In the latch of a folding drone arm, a strut presses on an eye of the arm with 700 N; the part to design is the strut's end at that eye. The eye is 5 mm wide with a radius of 5 mm, and a 4 mm dowel through it, 10 mm long, is the datum. A lever channel 10.2 mm wide closes over the strut, its web 5 mm above the dowel. An M4 setting screw lies on the strut's axis from x = 15, with its hexagon starting at x = 25.5; a 2.2 mm lock nut goes between and must be able to back off. A 3.95 mm safety pin crosses the strut at x = 11.2. The part swings on the dowel as the arm folds, in the open air. Make 600 a year.

Straddling the eye keeps the push central, so this end is a fork: 10 mm wide overall with a 5.2 mm slot, which leaves two cheeks of 2.4 mm. On the dowel they bear at 700 / (4 × 4.8) = 36 MPa. I mill it from 7075-T6, since the cheeks are thin.

It is 9 mm high and rounded about the dowel, 0.5 mm clear of the lever's web. The slot ends at x = 7, 2 mm beyond the eye. Some 2 mm of metal remains between it and the 4.2 mm hole for the safety pin.

The body ends at x = 21. That gives the screw 6 mm of thread and the nut 2.3 mm to back off. The thread is 7.5 mm deep and stops just short of the safety pin's hole. The tap drill runs on into that hole, which does no harm, as the screw's tip stays clear of the pin.

CAD program (FreeCAD, mm):

```python
"""Strut fork. The strut's end at the arm's eye, about the dowel, x along the strut toward the setting screw."""

import math
import FreeCAD as App
import Part
from FreeCAD import Vector

PITCH = {2.5: 0.45, 3: 0.5, 4: 0.7, 5: 0.8, 6: 1}  # ISO metric coarse
CORE = {2.5: 2.05, 3: 2.5, 4: 3.3, 5: 4.2}
HINGE_PLAY = 0.2
LEVER_PIVOT, KNEE, STRUT_X, PAST_CENTRE = (0, 34), (74, 29), 28, 1.5
LEVER_DROP = math.degrees(math.atan2(LEVER_PIVOT[1] - KNEE[1], KNEE[0] - LEVER_PIVOT[0]))
STRUT_PIVOT = (STRUT_X, LEVER_PIVOT[1] - STRUT_X * math.tan(math.radians(LEVER_DROP)) + PAST_CENTRE / math.cos(math.radians(LEVER_DROP)))
STRUT_L = math.dist(KNEE, STRUT_PIVOT)
LUG_W = 10
EYE_W = 5
STRUT_H = 9
FORK_L = 7
FORK_END = 21
STRUT_TAP = 7.5
LATCH_HOLE = 4
LOCK_ARM = 35
LOCK_HOLES = (4.1, 4.2)
Y = Vector(0, 1, 0)


def bore(d, depth):
    """A hole's cylinder, from the fork's end face inward."""
    return Part.makeCylinder(d / 2, depth, Vector(FORK_END, 0, 0), Vector(-1, 0, 0))


def tapped(d, depth):
    """A blind thread, with its core hole three pitches deeper."""
    return bore(d, depth).fuse(bore(CORE[d], depth + 3 * PITCH[d]))


half = STRUT_H / 2
side = -LUG_W / 2
top, bottom = Vector(0, side, half), Vector(0, side, -half)
end_top, end_bottom = Vector(FORK_END, side, half), Vector(FORK_END, side, -half)
outline = Part.Wire([
    Part.Arc(top, Vector(-half, side, 0), bottom).toShape(),
    Part.LineSegment(bottom, end_bottom).toShape(),
    Part.LineSegment(end_bottom, end_top).toShape(),
    Part.LineSegment(end_top, top).toShape(),
])
fork = Part.Face(outline).extrude(Y * LUG_W)

fork = fork.cut(Part.makeCylinder((LATCH_HOLE + 0.03) / 2, LUG_W + 2, Vector(0, side - 1, 0), Y))
fork = fork.cut(Part.makeCylinder(LOCK_HOLES[1] / 2, LUG_W + 2, Vector(STRUT_L - LOCK_ARM, side - 1, 0), Y))

slot_w = EYE_W + HINGE_PLAY
fork = fork.cut(Part.makeBox(2 * FORK_L, slot_w, 2 * STRUT_H, Vector(-FORK_L, -slot_w / 2, -STRUT_H)))
fork = fork.cut(tapped(4, STRUT_TAP))

result = fork.removeSplitter()
Part.show(result)
```
